The outer wing of our drone plugs in by a carbon spar that slides into a carbon sleeve. One M5 screw, put in from below, must stop it sliding out. The carbon can't hold a thread, so we need a piece round the sleeve that can.

The sleeve is 38 mm outside and 35 mm inside, and the spar fills it. Both have a 5.5 mm hole straight through, up and down. From the tube's axis there is 27 mm free below and 32 mm above. The screw is reached through a 12 mm hole in the wing's underside.

The outer wing weighs about 4 kg. Allow 3 g along the span, so 120 N. Other fittings take bending and twist. The screw comes out each time the aircraft is packed. Make 80 a year.

A screw right through both tubes holds the spar in shear at two places, and 120 N is little for an M5. What wears is the thread, because it is used at every rigging. So I want metal with a long thread, and mill the collar from 7075-T6.

It is a block 52 × 50 mm and 14 mm thick, with a 38.15 mm bore that leaves a thin glue line on the sleeve. The bore sits off centre. Below the axis there are 22.5 mm, enough for a flat seat under the screw's head and a plain 5.5 mm hole. Above there are 27.5 mm, which leaves 8.4 mm of metal for an M5 thread insert 7.5 mm long, one and a half diameters. An M5 × 50 screw ends just at the top face.

Both ends of the block stay inside the free height. The screw's cap head, 8.5 mm wide and 5 mm high, reaches 27.5 mm below the axis, so its last 0.5 mm stands in the 16 mm square opening that the wing's lining has above the 12 mm hole. The corners are rounded to 14 mm to save weight.

Bare aluminium wears under a steel screw that is undone this often, and a plain screw can shake loose and drop out, which would free the outer wing. So the upper hole is drilled 5.2 mm and tapped for a plain stainless wire insert, M5 and 7.5 mm long, which fits in the 8.4 mm. The model shows this hole at the outside of its thread, 6.04 mm. The insert goes in from the top, and its tang is broken off before the block is bonded on, or it would stop the screw. The insert can't be renewed in the closed wing, as it is over 6 mm wide and the way in from below is 5.5 mm. So the locking goes on the screw: it is bought with a nylon patch on its last threads. Renew the screw once it runs in by fingers alone. Tighten the screw only until its head seats, because more squeezes the block onto the hollow carbon tubes.

CAD program (FreeCAD, mm):

```python
"""Spar collar. Takes the screw that locks the outer spar in its sleeve. The tube's axis is z, and y points up."""

import FreeCAD as App
import Part
from FreeCAD import Vector

BOND = 0.15
OUTER_SLEEVE = (38, 1.5)  # outside diameter and wall
UP, DOWN = Vector(0, 1, 0), Vector(0, -1, 0)
M5_HOLE = 5.5
M5_INSERT = 6.04  # outside diameter of the tapped thread that holds an M5 wire insert
COLLAR_BLOCK, COLLAR_UNDER = (52, 50, 14), 22.5  # width, height, thickness; its underside below the spar's axis

width, height, thickness = COLLAR_BLOCK
collar = Part.makeBox(width, height, thickness, Vector(-width / 2, -COLLAR_UNDER, -thickness / 2))
corners = [e for e in collar.Edges if abs(e.CenterOfMass.z) < 0.001]
collar = collar.makeFillet(14, corners)

bore = Part.makeCylinder(OUTER_SLEEVE[0] / 2 + BOND / 2, thickness + 2, Vector(0, 0, -thickness / 2 - 1))
collar = collar.cut(bore)
collar = collar.cut(Part.makeCylinder(M5_INSERT / 2, 40, Vector(0, 0, 0), UP))  # drilled 5.2 and tapped for a wire insert M5, 7.5 long
collar = collar.cut(Part.makeCylinder(M5_HOLE / 2, 40, Vector(0, 0, 0), DOWN))

result = collar
Part.show(result)
```
